We need a tie between the rear caster's tower and the side wall of a welded aluminium robot chassis, one on each side. Measure x from the robot's centre plane and height from the top of the chassis floor. The tower's outer face is at x = 80 mm, the wall's inner face at 209 mm. The floor meets the wall in a bend of 3 mm inside radius, and a weld bead runs along the tower's foot. The floor has a slot of 30.5 x 3.5 mm, centred at x = 144 mm. The caster can push up with about 200 N when a load sits far back on a ramp; half of it comes to each side. The tie also carries an electrical module of 150 g, 60 mm long and 44 mm wide, on two M4 screws at x = 123 and 197 mm, 65 mm up. Indoors, dry. 4,000 a year.

The load is only 100 N, so stiffness and a seat for the module set the shape. A flat plate of 3 mm 5052 does both, welds to the chassis, and comes off the laser with no bend.

It runs from x = 80 to 208.4 mm. It touches the tower and leaves 0.6 mm at the wall, so that it drops in despite the wall's bending tolerance; the weld fills the gap. At 110 mm high it covers the module's 44 mm body, centred 65 mm up, with more than 20 mm above it.

Both lower corners are cut off by 8 mm, to clear the wall's bend and the tower's bead. A 30 mm tab drops 2.5 mm into the floor slot and places the plate for welding without a jig. Two 5.4 mm holes take self-clinching M4 nuts, since nobody can hold a loose nut behind the plate later.

CAD program (CadQuery, mm):

```python
"""Chassis web. It ties the rear tower to a wall. Drawn in x and in the height over the floor."""

import cadquery as cq


def both_x(*points):
    """The points and their twins across the centre plane."""
    return [(side * p[0], *p[1:]) for p in points for side in (1, -1)]


SHEET = 3
CLINCH = {3: (4.2, 6.3, 1.5), 4: (5.4, 7.9, 2), 5: (6.4, 8.7, 2), 6: (8.7, 11, 4)}  # self-clinching nuts: hole, body, height
TUB_X = 212
THICK = 5
TOWER_X = 75
CROSS_H = 110
CROSS_TAB = (144, 30)
WELD_GAP = 0.6
EAR = 7
TRAY_MODULES = {  # on the electronics tray: size (length, width, height, sockets in a row, how far the ears lie off the middle); x, y, turn
    "Computer": ((140, 40, 84, 8, 6), (0, -30, 0)),
    "Fuse block": ((104, 40, 22, 7, 0), (-94, 58, 90)),
}
BAY_MODULES = {  # on the outside of the tub's walls, behind the skirts: size; the signs of x and y
    "Terminal block": ((88, 24, 20, 6, 0), (1, -1)),
    "Safety controller": ((84, 50, 36, 5, 0), (1, 1)),
    "Sensor converter": ((64, 42, 24, 3, 0), (-1, -1)),
    "Light converter": ((64, 42, 24, 3, 0), (-1, 1)),
}
WEB_MODULE_L = 60
WEB_MODULE_AT = (160, 65)
WEB_MODULES = {  # on the rear webs, behind the rear panel: size; the sign of x
    "Contactor": ((WEB_MODULE_L, 44, 40, 3, 0), 1),
    "Charge switch": ((WEB_MODULE_L, 44, 24, 3, 0), -1),
}
TOWER_MODULES = {  # on the rear tower's wings, and inside it: size; the sign of x
    "Braking resistor": ((60, 30, 18, 1, 0), 1),
    "Battery monitor": ((60, 44, 24, 4, 0), -1),
    "Inertial sensor": ((24, 20, 12, 1, 0), 0),
}
DECK_MODULES = {"Radio": ((44, 26, 14, 1, 0), (-40, 148))}  # under the tray lid
MODULES = TRAY_MODULES | BAY_MODULES | WEB_MODULES | TOWER_MODULES | DECK_MODULES


def module_size(name):
    return MODULES[name][0]


def ears(name):
    """Where the two screws of a module lie on its seat."""
    length, *_, shift = module_size(name)
    return both_x((length / 2 + EAR, shift))


def shifted(points, by):
    return [(x + by[0], y + by[1]) for x, y in points]


inner, outer = TOWER_X + THICK, TUB_X - SHEET - WELD_GAP
tab = cq.Workplane("XY", origin=(CROSS_TAB[0], 0, 0)).box(CROSS_TAB[1], 2 * SHEET - 1, SHEET)
web = (
    cq.Workplane("XY")
    .polyline([(inner, 0), (outer, 0), (outer, CROSS_H), (inner, CROSS_H)])
    .close()
    .extrude(SHEET / 2, both=True)
    .edges("|Z")
    .edges("<Y")
    .chamfer(8)  # clear of the wall's bend and the tower's bead
    .union(tab)
    .faces(">Z")
    .workplane(origin=(0, 0, 0))
    .pushPoints(shifted(ears("Contactor"), WEB_MODULE_AT))
    .hole(CLINCH[4][0])
)

result = web
```
